One small bearing has three jobs at the pivot of a swinging arm. It is fixed in an 11 mm hole through the arm's 2 mm floor, runs on a hardened 8 mm shaft, and carries a stationary toothed sector of 11 mm bore that lies 2.1 to 5.5 mm above the floor's underside. A gear turns above 5.75 mm. On the other side a fixed aluminium face stands 0.6 mm below the underside, and the arm may not scrape on it. The radial load can reach 0.5 kN at less than 2 rpm, reversing for hours a day, with grease at assembly only. Annual need: 500 pieces.

There is too little height for separate bearings, so one sleeve runs inside and outside. Phosphor bronze suits slow, greased motion against hard steel. All its diameters are turned in one chucking, so they share an axis.

The sleeve is 5.5 mm long with an 8.04 mm bore. Its chamfer leaves 5.2 mm to bear, so at 0.5 kN the pressure is 500 / (8 × 5.2) = 12 MPa. Outside, the sector rides on only 2.6 mm of the sleeve, from 2.1 to 4.7 mm above the underside, and the same load gives 500 / (10.96 × 2.6) = 17.5 MPa. Both stay below the 25 MPa or so that greased bronze bears at this speed.

The seat is 11.03 mm across and is pressed into the floor. Above it the sleeve steps down to 10.96 mm, so it turns freely in the sector with 0.04 mm of play. The sleeve ends 5 mm above the underside, clear of the next gear.

At the foot is a flange, 14 mm across and 0.5 mm thick. It stops the press fit at its depth and leaves 0.1 mm to the fixed face. If the arm is pushed inward, bronze touches first. Chamfers at bore and journal ease assembly.

CAD program (CadQuery, mm):

```python
"""Shoulder bush."""

import cadquery as cq

SHAFT_D = 8
RUN = 0.04
TIGHT = 0.03
LEAD_IN = 0.3
CORE_FLOOR = 2
SLEEVE_D = 11
SLEEVE_L = 5.5
SLEEVE_FLANGE = (14, 0.5)


def sleeve_profile():
    """Flange, the seat that is pressed into the arm's floor, and the journal on which the sector rides."""
    (flange, lip), seat, journal = SLEEVE_FLANGE, (SLEEVE_D + TIGHT) / 2, (SLEEVE_D - RUN) / 2
    top = SLEEVE_L - lip
    return [(flange / 2, -lip), (flange / 2, 0), (seat, 0), (seat, CORE_FLOOR - LEAD_IN), (journal, CORE_FLOOR), (journal, top - LEAD_IN), (journal - LEAD_IN, top)]


SLEEVE_BORE = SHAFT_D + RUN

profile = sleeve_profile()
bush = (
    cq.Workplane("XZ")
    .polyline([(0, profile[0][1]), *profile, (0, profile[-1][1])])
    .close()
    .revolve(360, (0, 0, 0), (0, 1, 0))
    .faces(">Z")
    .workplane()
    .hole(SLEEVE_BORE)
    .faces(">Z")
    .edges(cq.selectors.RadiusNthSelector(0))
    .chamfer(LEAD_IN)
)

result = bush
```
